Inside a robot joint, this piece holds the front bearing of the motor shaft and keeps the gear's grease out of the motor. It sits in a 97.0 mm recess, 3 mm deep, that opens toward the gear in an aluminium housing; from the recess's mouth, the 37 by 7 mm bearing ends 3 mm in, flush with the recess's floor, with a 1 mm wave spring on its gear side, the motor's windings begin at 4 mm, and on the gear's side there is room 80 mm across and 21 mm deep for the rest, including a 32 by 4 mm seal on the 25 mm shaft. The rotor weighs about 1.2 kg and turns at 2,020 rpm, the housing gets warm, the piece must come out again for repair, and 6,000 are needed a year.

Only 4 mm is free toward the windings, so the disc is 3 mm thick and the bearing sits in a hub that reaches into the gear's hollow. All of it is round and is turned from bar.

The disc is 0.09 mm larger than its recess. Shield and housing are both aluminium and grow alike, so the grip stays when the joint warms up. Warming the housing by 60 K opens the recess by 97 × 0.000023 × 60 = 0.13 mm for fitting.

The bearing's seat has 0.03 mm of play. The outer ring can slide while the wave spring sets the preload, and retaining compound then fixes it. A 1.5 mm web carries the spring and parts it from the seal's pocket. Its bore clears the shaft by 0.5 mm all round.

The hub has a groove 2 mm wide, in which a puller grips to draw the shield out.

CAD program (FreeCAD, mm):

```python
"""Large bearing shield. z runs from the gear toward the motor, from the joint's output face: the recess's mouth is at z = 50, its floor at z = 53."""

import FreeCAD as App
import Part
from FreeCAD import Vector

shield_seal = (25, 32, 4)  # on the motor shaft: bore, outside, width
shoulder = 50  # seat of the gear
stator_r = 47.5
bearing = (25, 37, 7)  # 6805: bore, outside, width
axle_r = 10
BOND = 0.03
LEAD_IN = 0.4
SHRINK_FIT = 0.045
SHIELD_T = 3
WAVE_T = 1

front_bearing_z = shoulder + SHIELD_T - bearing[2]
shield_seal_z = front_bearing_z - WAVE_T - 1.5

# The front bearing slides in its seat, and the wave spring sets its preload while the retaining compound cures.
seat = bearing[1] / 2 + BOND / 2
floor = front_bearing_z - WAVE_T
top = shoulder + SHIELD_T
rim = stator_r + 1 + SHRINK_FIT
seal = shield_seal[1] / 2
low = shield_seal_z - shield_seal[2]

# Root radius and both flanks of the groove by which a puller draws the shield.
root = bearing[1] / 2 + 1.5
groove_low = shield_seal_z - 1
groove_top = shield_seal_z + 1

# Half section of a round piece.
shield_profile = [
    (seal, low + LEAD_IN),
    (seal + LEAD_IN, low),
    (seat + 3 - LEAD_IN, low),
    (seat + 3, low + LEAD_IN),
    (seat + 3, groove_low),
    (root, groove_low),
    (root, groove_top),
    (seat + 3, groove_top),
    (seat + 3, shoulder),
    (rim, shoulder),
    (rim, top - 0.3),
    (rim - 0.3, top),
    (seat + LEAD_IN, top),
    (seat, top - LEAD_IN),
    (seat, floor),
    (axle_r + 3, floor),
    (axle_r + 3, shield_seal_z),
    (seal, shield_seal_z),
]
points = [Vector(r, 0, z) for r, z in shield_profile]
section = Part.Face(Part.makePolygon(points + [points[0]]))

result = section.revolve(Vector(0, 0, 0), Vector(0, 0, 1), 360)
Part.show(result)
```
